Cables and fingers must stay out of a small gear pair beside a robot's cargo bay. Please design the guard round the larger gear; 12,000 a year.

The gear's shaft stands upright on an aluminium shelf, the datum. The gear is 38 mm over its teeth and lies 2.6 to 10.6 mm above the shelf. A crank arm sweeps over it at 13 mm. The pinion, 26 mm over its teeth, has its axis 30 mm away; call that direction 0°. Its motor's mount roofs the pinion and the mesh, 13 mm above the shelf. At 180° the shelf has an M3 thread 27 mm from the shaft and a 4.3 mm hole at 35.

In the upper bay the guard is in place before the door is hung. The shaft then arrives sideways, from 90° on one door and from 270° on the other, with its 6 mm tip 5.7 mm above the shelf and the gear's underside at 11.3. One part should serve both hands.

The guard carries no load, so ABS will do, and 12,000 a year pays for a small injection mould.

It is a ring of 20.5 mm inner radius, 1.5 outside the teeth, with a 2 mm wall. At 11 mm high it covers the gear up to 10.6, passes under the incoming gear at 11.3 and stays 2 mm below the arm.

Towards the pinion it is open by 31° each way. Its ends stay nearly 3 mm from the pinion's teeth, too narrow a gap for a finger, and the motor's mount covers the mesh from above.

Two notches, at 90° and 270°, let the shaft's tip through. Their floor is 5 mm above the shelf, under the tip's 5.7, and they widen upward from about 7.4 to 8 mm. Having both makes one part fit either hand.

An ear 8 mm wide and 2.5 thick reaches out at 180°. It has a 3.4 mm screw hole at 27 mm and a 4 mm peg at 35, which stops the ring turning about its one screw.

CAD program (CadQuery, mm):

```python
"""Gear guard. A ring round the door gear, open toward the pinion, which the motor's mount covers."""

import math
import cadquery as cq

RIB_DRAFT = math.tan(math.radians(0.55))
CLEARANCE = {3: 3.4, 3.5: 3.9, 4: 4.5, 5: 5.5, 6: 6.6}  # ISO 273 medium
GUARD_R, GUARD_WALL, GUARD_H, GUARD_MOUTH, GUARD_EAR, GUARD_SCREW_X, GUARD_PEG, GUARD_GATE = 20.5, 2, 11, 31, (8, 2.5), -27, (-35, 4), (7.5, 5)

(peg_x, peg_d), (ear_w, ear_t), lean = GUARD_PEG, GUARD_EAR, RIB_DRAFT * GUARD_H
ring = (
    cq.Workplane("XZ")
    .polyline([(GUARD_R, 0), (GUARD_R + GUARD_WALL, 0), (GUARD_R + GUARD_WALL - lean, GUARD_H), (GUARD_R + lean, GUARD_H)])
    .close()
    .revolve(360 - 2 * GUARD_MOUTH, (0, 0, 0), (0, 1, 0))
    .rotate((0, 0, 0), (0, 0, 1), GUARD_MOUTH)
)
ear = (
    cq.Workplane("XY", origin=(peg_x / 2, 0, 0))
    .slot2D(ear_w - peg_x, ear_w)
    .extrude(ear_t)
    .cut(cq.Workplane("XY").circle(GUARD_R + GUARD_WALL / 2).extrude(ear_t))
    .cut(cq.Workplane("XY").center(GUARD_SCREW_X, 0).circle(CLEARANCE[3] / 2).extrude(ear_t))
)
peg = cq.Workplane(obj=cq.Solid.makeCone(peg_d / 2, peg_d / 2 + RIB_DRAFT * 4, 4, cq.Vector(peg_x, 0, -3), cq.Vector(0, 0, 1)))

# a gate for the shaft's tip, as the door is hung
gate_top = (GUARD_GATE[0] + 1) / 2
gate_foot = gate_top - GUARD_H / math.tan(math.radians(87))
gate = (
    cq.Workplane("XZ", origin=(0, 0, GUARD_GATE[1]))
    .polyline([(-gate_foot, 0), (gate_foot, 0), (gate_top, GUARD_H), (-gate_top, GUARD_H)])
    .close()
    .extrude(2 * GUARD_R, both=True)
)

result = ring.union(ear).union(peg).cut(gate)
```
